Users set the dose on a pump by sliding this part along a slotted sleeve, reading a scale, and tightening a knob on it.

Datum: the sleeve's axis and the M4 bolt's axis, which is radial. Sides are as seen from outside.
- **Sleeve:** 24.2 mm outside radius, slot 5 mm wide.
- **Scale:** ticks 0.6 mm high, starting 12 mm left of the bolt. The tick to be read is 7 mm above it.
- **Knob:** 12 mm across, bearing at 27.0 mm radius with 175 N.
- **Rail inside the sleeve:** same slot; left of it a smooth track faces inward at 19.7 mm, up to 4 mm from the centre.
- **Inner stop:** face at 18.5 mm. Its tongues fill the slot's right half and go in after your part.
- **Spring:** 4.8 mm across, 6.5 mm long when clamped, from that face outward round the bolt.

With the knob loose, the part must neither tilt nor lift off. It gets splashed and steamed at 121 °C. Make 20,000 a year.

Reading, guiding and clamping meet in this part. It is moulded in PP along the bolt's direction, with two slides for its toes.

A curved plate, 2.5 mm thick, lies on the sleeve. It narrows leftward to a tip that ends where the ticks begin. The tip is 0.6 mm high and centred 7 mm above the bolt, so it lines up edge to edge with a tick.

The knob needs a flat seat on this curved plate, so a round boss rises to 27.0 mm. Round the 4.2 mm bolt hole its face carries the clamp at 175/81 = 2.2 MPa.

Two tongues go through the left half of the slot, above and below the spring. Their toes turn left behind the rail with 0.1 mm of play, which stops tilting and lifting. Tongue and toe are together narrower than the slot, so the part goes straight in and then shifts sideways. The inner stop's tongues then block the way back.

The spring's bore ends 2 mm below the knob's seat, which gives the spring something to push on.

CAD program (CadQuery, mm):

```python
"""Pointer. Its tip is one tick wide, and centred on the tick."""

import cadquery as cq

DRAFT = 0.6
PLAY = 0.3  # moulded running fits, on the diameter
SLEEVE_R = 24.2
SLOT_W = 5
TICK_W = 0.6
TICK_FROM = 12
TRACK_X = 19.3
TOOTH_H = 0.8
SLIDER_HALF = 7
TONGUE_DOWN = 5
TONGUE_UP = 6.5
REBATE_X, REBATE_Y, TOE_T = 19.7, 4, 0.9
COIL_D = 4.8
COIL_L = 6.5
BOLT_D = 4
POINTER_T = 2.5
KNOB_R = 6
STOP_FACE = TRACK_X - TOOTH_H
KNOB_X = SLEEVE_R + POINTER_T + 0.3


def tongues(start, end, y0, y1, inset=0):
    """They run in the slot, above and below the bolt and its spring, and taper from x = start."""
    clear = (COIL_D + PLAY) / 2
    body = cq.Workplane("ZY", origin=(start, 0, 0))
    for z0, z1 in ((clear + inset, TONGUE_UP - inset), (inset - TONGUE_DOWN, -clear - inset)):
        body = body.moveTo((z0 + z1) / 2, (y0 + y1) / 2).rect(z1 - z0, y1 - y0)
    return body.extrude(start - end, taper=DRAFT)


h, top, toe = SLIDER_HALF, SLIDER_HALF + TICK_W / 2, REBATE_X - 0.1

outline = (
    cq.Sketch()
    .polygon([(-h, 1 - h), (h, 1 - h), (h, top), (-TICK_FROM, top), (-TICK_FROM, top - TICK_W), (-h, 1.5), (-h, 1 - h)])
    .vertices(">>Y[-3] or (>X and >Y)")
    .fillet(2)
    .reset()
    .vertices("<Y")
    .fillet(2.5)
    .reset()
)
knob = (
    cq.Workplane("XY")
    .polyline([(TRACK_X, 0), (TRACK_X, KNOB_R - 0.4), (KNOB_X, KNOB_R - 0.5), (KNOB_X, 0)])
    .close()
    .revolve(360, (0, 0), (1, 0))
)

result = (
    cq.Workplane("YZ", origin=(TRACK_X, 0, 0))
    .placeSketch(outline)
    .extrude(10, taper=DRAFT)
    .intersect(cq.Workplane("XY").cylinder(3 * h, SLEEVE_R + POINTER_T))
    .union(knob)
    .cut(cq.Workplane("XY").cylinder(3 * h, SLEEVE_R))
    # Toes on its tongues hook behind the rail, so that the loose slider neither cocks nor lifts
    .union(tongues(SLEEVE_R + 0.5, toe - TOE_T, (PLAY - SLOT_W) / 2, -0.05))
    .union(tongues(toe, toe - TOE_T, 0.2 - REBATE_Y, -0.5, 0.2))
    .cut(cq.Workplane("YZ", origin=(STOP_FACE, 0, 0)).circle((COIL_D + 0.2) / 2).extrude(COIL_L))
    .cut(cq.Workplane("YZ", origin=(TRACK_X, 0, 0)).circle((BOLT_D + 0.2) / 2).extrude(10))
)
```
